This part ties a steered wheel to the underside of a robot's body. Volume is 600 a year. Datum: steering axis, and the body floor's underside as z = 0, up positive.

- The floor has an 89 mm hole on the axis. M5 screws go up into frame posts at (-61, 46.5), (46.5, -61) and (-61, -61).
- A crossed roller bearing, 65 mm outside, 10 high, rollers on a 52 mm circle, sits from z = -2 to 8. Its outer ring is ours to hold.
- A motor tower with an 88 mm flange clamps that ring from above with a spigot. The flange's face is at z = 11.3 and takes six M4 screws on 77 mm, the first at -45 degrees.
- A 46 mm shaft flange turns inside, below the bearing. The fork turns below z = -9.
- The body's outer walls are at x = 58 and y = 58.

Worst load: 557 N upward and 47 N m of tilt. Dry rooms.

The bearing seat, the tower's threads and the mounting face must agree with each other, so I mill them in one piece of 6061-T6.

There are 9 mm between floor and fork. A 6 mm plate leaves a 3 mm running gap. The plate is 130 mm square with its outer edges at 54 mm, 4 mm inside the walls. It has no screw at the outer corner, where there is no post. The floor there is bare sheet, and the tilt can press the plate against it or draw it away, so the three posts carry the load. The axis lies 10 mm outside the line between the two outer screws, and the inner screw 76 mm inside it: at worst that screw is pulled with (557 N x 10 mm + 47 N m) / 76 mm, about 0.7 kN, which is little for an M5.

An 88 mm boss rises through the floor's hole with 0.5 mm all round. It holds the 65 H7 seat, 13 mm deep, above a 4 mm lip. The lip's 58 mm bore touches only the outer ring and clears the shaft flange by 6 mm.

The boss ends at z = 11, so the tower's flange stays 0.3 mm clear and its spigot really clamps the bearing. The M4 threads are 10 mm deep, with 4 mm of wall to the seat.

The part in CadQuery (millimetres):

```python
"""Caster plate. Its underside is at z = 0 here, which is z = -6 from the brief's datum."""

import cadquery as cq

BODY = 520  # square in plan
SKIN_T = 1.52  # the body's outer walls: stock sheet
SEAM = 151  # from the middle of the body's side to the far face of a post
PROFILE = 20
FRAME = BODY - 2 * SKIN_T
BEAM_AT = (FRAME - PROFILE) / 2
POST_AT = SEAM - PROFILE / 2
STEER_AT = 202
LEAD_IN = 0.5  # chamfer of seats and spigots
RING_OD = 65
RING_LIP, RING_LIP_D = 4, 58
BOSS_D, BOSS_H, TOWER_PCD, TOWER_THREAD = 88, 17, 77, 10
TOWER_CLOCK = -45  # degrees, to the first of the tower's screws
CASTER_PLATE_T, CASTER_PLATE_R, CASTER_PLATE_OUT, CASTER_PLATE_IN = 6, 20, 54, 76
PITCH = {2.5: 0.45, 3: 0.5, 4: 0.7, 5: 0.8}
CLEAR = {2.5: 2.7, 3: 3.4, 4: 4.5, 5: 5.5}


def drill_depth(d, thread):
    return thread + 4 * PITCH[d]


CASTER_SCREWS = [(x - STEER_AT, y - STEER_AT) for x, y in ((POST_AT, BEAM_AT), (BEAM_AT, POST_AT), (POST_AT, POST_AT))]

CASTER_PLATE_MID = (CASTER_PLATE_OUT - CASTER_PLATE_IN) / 2
CASTER_PLATE_SIDE = CASTER_PLATE_OUT + CASTER_PLATE_IN

plate = (
    cq.Workplane("XY")
    .moveTo(CASTER_PLATE_MID, CASTER_PLATE_MID)
    .rect(CASTER_PLATE_SIDE, CASTER_PLATE_SIDE)
    .extrude(CASTER_PLATE_T)
    .edges("|Z")
    .fillet(CASTER_PLATE_R)
    .union(cq.Workplane("XY").circle(BOSS_D / 2).extrude(BOSS_H))
)

# H7 seat of the crossed roller bearing
plate = (
    plate.faces(">Z")
    .workplane(origin=(0, 0, 0))
    .cboreHole(RING_LIP_D, RING_OD, BOSS_H - RING_LIP)
    .faces(">Z")
    .edges()
    .chamfer(LEAD_IN)
)

# The tower's tapped holes: thread, then the tapping drill below it
plate = (
    plate.faces(">Z")
    .workplane(origin=(0, 0, 0))
    .polarArray(TOWER_PCD / 2, TOWER_CLOCK, 360, 6)
    .cboreHole(4 - PITCH[4], 4, TOWER_THREAD, drill_depth(4, TOWER_THREAD))
)

plate = plate.faces(">Z").workplane(origin=(0, 0, 0)).pushPoints(CASTER_SCREWS).hole(CLEAR[5])

result = plate
```
